Our valve cabinet hangs on the column by its back, which is only 1.2 mm sheet. Two rows of two M8 screws go through it from inside into solid steel. People lean on the cabinet, and the screws would tear out. Please design what goes under the heads, one piece for each row.

Zero is the middle of the back. The screws of a row are at -28 and -78 mm, because the column isn't behind the middle. The back is 380 mm wide. At the tighter row the valve panel begins 15 mm below the screws' line and gland nuts begin 17 mm above it. Reckon with a push of 200 N at the far edge, 243 mm from the midpoint of the screws. Two per cabinet, 120 a year.

Washers would load the sheet only round the screws. A bar carries the push along almost the whole width: 340 mm long, it ends 20 mm from each side of the cabinet. Its height of 25 mm fits between panel and gland nuts.

The push of 200 N at 243 mm is 48.6 N m, shared by two bars. At a screw the 9 mm hole leaves 16 × 10 mm, a modulus of 267 mm³, so the stress is 91 MPa. With a 5 mm bar it would be four times that, more than S235 can bear, so the bar is 10 mm thick.

The two holes lie at -28 and -78 mm, off the bar's middle, so that the bar itself stays centred in the cabinet. It is symmetrical through its thickness and can be turned over, so it can't be fitted wrongly.

Flat bar is a stock size: saw, drill two holes, and zinc plate.

The part in CadQuery (millimetres):

```python
"""Cabinet clamp bar. Lies inside under the screws' heads, and spreads a push on the cabinet over its thin back."""

import cadquery as cq

CABINET_X = -53
MOUNT_X = 25
CLAMP_BAR = (340, 25, 10)
CLEAR = {4: 4.5, 5: 5.5, 6: 6.6, 8: 9, 10: 11, 12: 13.5, 16: 17.5}
BOTH = (1, -1)

result = (
    cq.Workplane("XY")
    .box(*CLAMP_BAR, centered=(True, True, False))
    .faces(">Z")
    .workplane(origin=(0, 0, 0))
    .pushPoints([(CABINET_X + s * MOUNT_X, 0) for s in BOTH])
    .hole(CLEAR[8])
)
```
